In a servo's gear train one wheel has to turn round a fixed turret that stands up inside it, and hand its torque to a pinion above the turret. Heights are from the floor round the turret.
- Turret: 8.2 mm across up to 4.2 mm, 5.3 mm across up to 5.6 mm.
- Driven by a 12-tooth pinion, module 0.3, 20 degrees, shift +0.4, 9.15 mm away, with full teeth from 1.1 to 2.45 mm. Ratio 4 to 1.
- Under that pinion's teeth another wheel turns, its top at 1.1 mm.
- It carries a 12-tooth steel pinion, module 0.3, 20 degrees, shift +0.3, that stands on the turret's pin seat at 5.7 mm, with its teeth shortened to 3.8 mm across as far as 7.9 mm.
- On the neighbouring axis a 5.6 mm gear begins at 2.9 mm, and a 15.1 mm wheel at 8.3 mm.
- Side wall 8.2 mm from the axis.
- 0.3 N m at stall, 1,190 rpm, greased; 20,000 a year.

The teeth must lie low and the pinion high, with a turret between, so the wheel becomes a hat. The brim has 48 teeth, is 15.1 mm across and 1.1 mm thick, and starts 0.3 mm above the wheel below it.

The hub has to fit between the turret's 4.1 mm radius and the neighbouring gear, which comes within 6.36 mm of the axis. A bore of 9.0 mm and an outside of 11.2 mm leave 0.4 mm inside, 0.76 mm outside and a wall of 1.1 mm.

A 2.0 mm web closes the top. Its hole is notched for the pinion's twelve shortened teeth: 0.3 N m at 1.8 mm is 167 N, over 12 x 0.2 x 2.0 mm² about 35 MPa.

The brim's teeth see some 300 MPa at stall, which C45 bears. The hat is turned from bar in two chuckings, then broached and hobbed.

The part in CadQuery (millimetres):

```python
"""Wheel 2. A hat, whose hollow hub covers the turret.

z = 0 is the brim's underside, 1.4 mm above the floor round the turret.
"""

import math
import cadquery as cq


class Gear:
    def __init__(self, teeth, module, shift, backlash=0.025):
        self.teeth = teeth
        self.module = module
        self.shift = shift
        self.backlash = backlash


PRESSURE_ANGLE = 20
WHEEL_2 = Gear(48, 0.3, 0.13)
PINION_2 = Gear(12, 0.3, 0.3)
WHEEL_2_T = 1.1
SEAT_2 = 3.8
SERRATION = 0.2
PRESS = 0.03
HAT_D = 11.2
HAT_BORE = 9.0
HAT_WEB = 2.0
HAT_H = 6.5


def polar(r, angle):
    return (r * math.cos(math.radians(angle)), r * math.sin(math.radians(angle)))


def tip_r(gear):
    return gear.module * (gear.teeth / 2 + 1 + gear.shift)


def root_r(gear):
    return tip_r(gear) - 2.25 * gear.module


def base_r(gear):
    return gear.module * gear.teeth / 2 * math.cos(math.radians(PRESSURE_ANGLE))


def half_tooth(gear, r):
    """Half the angle of an involute tooth at radius r."""
    alpha, beta = math.radians(PRESSURE_ANGLE), math.acos(base_r(gear) / max(r, base_r(gear)))
    thick = gear.module * (math.pi / 2 + 2 * gear.shift * math.tan(alpha)) - gear.backlash
    return math.degrees(thick / (gear.module * gear.teeth) + math.tan(alpha) - alpha - math.tan(beta) + beta)


def tooth_gaps(gear, thickness):
    """All the gaps of a gear whose first tooth points along +x."""
    pitch, root = 360 / gear.teeth, root_r(gear)
    radii = [root + (tip_r(gear) + 0.01 - root) * share for share in (0, 0.1, 0.3, 0.6, 1)]
    near = [polar(r, half_tooth(gear, r)) for r in radii]
    far = [polar(r, pitch - half_tooth(gear, r)) for r in radii]
    gap = (
        cq.Workplane("XY")
        .moveTo(*near[0])
        .spline(near[1:], includeCurrent=True)
        .lineTo(*polar(tip_r(gear) + 0.3, pitch / 2))
        .lineTo(*far[-1])
        .spline(far[-2::-1], includeCurrent=True)
        .close()
        .extrude(thickness)
        .val()
    )
    return cq.Workplane("XY").polarArray(0, 0, 360, gear.teeth).eachpoint(lambda loc: gap.moved(loc))


def wheel_hole(pinion, seat):
    """Corners of a wheel's hole, which is notched for the shortened teeth of its pinion."""
    inner, outer = seat / 2 - SERRATION, (seat - PRESS) / 2
    return [polar(r, k * 360 / pinion.teeth + side * half_tooth(pinion, r))
            for k in range(pinion.teeth) for r, side in ((inner, -1), (outer, -1), (outer, 1), (inner, 1))]


def wheel_hole_outline(pinion, seat):
    """The notches' floors are arcs, which centre the wheel on the teeth's tips."""
    corners = wheel_hole(pinion, seat)
    hole = cq.Workplane("XY").moveTo(*corners[0])
    for k, (start, end) in enumerate(zip(corners, corners[1:] + corners[:1])):
        if k % 2:
            hole = hole.threePointArc(polar(math.hypot(*start), k // 2 * 180 / pinion.teeth), end)
        else:
            hole = hole.lineTo(*end)
    return hole.close()


result = (
    cq.Workplane("XY")
    .circle(HAT_D / 2)
    .extrude(HAT_H)
    .faces(">Z")
    .edges()
    .chamfer(0.3)
    .union(cq.Workplane("XY").circle(tip_r(WHEEL_2)).extrude(WHEEL_2_T))
    .cut(cq.Workplane("XY").circle(HAT_BORE / 2).extrude(HAT_H - HAT_WEB))
    .cut(wheel_hole_outline(PINION_2, SEAT_2).extrude(HAT_H))
    .cut(tooth_gaps(WHEEL_2, WHEEL_2_T))
)
```
